- Spring contact on the turning shaft of a variable capacitor. It pushes the shaft rearward with 20 to 30 N, carries about 7 A rms at 13.56 MHz, and holds the hand setting by friction.
- Datum: shaft axis at the frame's rear face.
- Clamped flat on that face by the end of a 9.525 mm square bar, centred 37 mm above the axis, with an M3 screw through both.
- Frame top: 41.5 mm above the axis.
- Shaft: 5.95 mm in diameter. Its collar, 12.7 mm in diameter, has its front face 2.76 mm behind the datum.
- A bush flange, 11.1 mm in diameter, projects 1.7 mm from the frame and must not be touched.
- Dry room air; 600 a year.

One strip can press, conduct and rub if it is a good spring and a fair conductor: phosphor bronze, laser cut, bent and silver plated.

It is 16 mm wide and 0.76 mm thick. At 30 N, with 32.2 mm from the bar's edge to the shaft axis, the root sees 30 × 32.2/1.54 = about 630 MPa, so the strip must be spring temper.

The root lies flat under the bar. Between 29 and 12 mm above the axis the leaf slopes back by 2 mm. The blade then runs parallel to the frame, so the collar bears on it all round the hole and 0.3 mm stays free to the flange. The 8 mm hole clears the shaft by 1 mm. This is the fitted shape. A leaf made to it would press with 0 N, so the program draws the free leaf, which is bent further: 4.5° more at the upper bend and 4.5° less at the lower one. The free blade then slopes 9° away from the frame and stands (29 + 12) × 0.0785 = 3.2 mm further back at the shaft axis. With a modulus of 110,000 MPa and a second moment of 16 × 0.76³/12 = 0.585 mm⁴, pressing it home takes 3 × 110,000 × 0.585 × 3.2/29³ = about 25 N. That force also turns the blade back by 25 × 29²/(2 × 110,000 × 0.585) = 0.163 rad, or about 9°, so it ends up parallel to the frame.

CAD program (build123d, mm):

```python
"""Contact leaf."""

from build123d import *

SHEET = 1.52
CLEAR_M3 = 3.4
BORE = 6
FRAME_TOP = 41.5
LEAF_T, LEAF_W, LEAF_LIFT, LEAF_KNEES = 0.76, 16, 2, (29, 12)  # lift and knees as fitted
LEAF_PRELOAD = 4.5  # degrees that the free leaf turns further back at each knee; 0 draws it as fitted
BUS_Z = 37


def folded(plane, path, width, t=SHEET, radius=None):
    """A bent strip along its middle line, half its width to each side of the plane."""
    with BuildPart() as strip:
        with BuildSketch(plane):
            with BuildLine():
                FilletPolyline(*path, radius=(radius or t) + t / 2)
            trace(line_width=t)
        extrude(amount=width / 2, both=True)
    return strip.part


root, blade = -LEAF_T / 2, -LEAF_T / 2 - LEAF_LIFT
further = Rot(LEAF_PRELOAD, 0, 0)
knee = Pos(0, LEAF_KNEES[0], root) * further * Pos(0, LEAF_KNEES[1] - LEAF_KNEES[0], blade - root) * further  # the lower one
eye, tip = knee * Pos(0, -LEAF_KNEES[1]), knee * Pos(0, -LEAF_KNEES[1] - LEAF_W / 2)
with BuildPart() as leaf:
    add(folded(Plane.YZ, [(FRAME_TOP, root), (LEAF_KNEES[0], root), *[(p.position.Y, p.position.Z) for p in (knee, tip)]], LEAF_W, LEAF_T, 3))
    with Locations(eye):  # square to the blade
        Hole(BORE / 2 + 1)
    with Locations((0, BUS_Z)):
        Hole(CLEAR_M3 / 2)

result = leaf.part
```
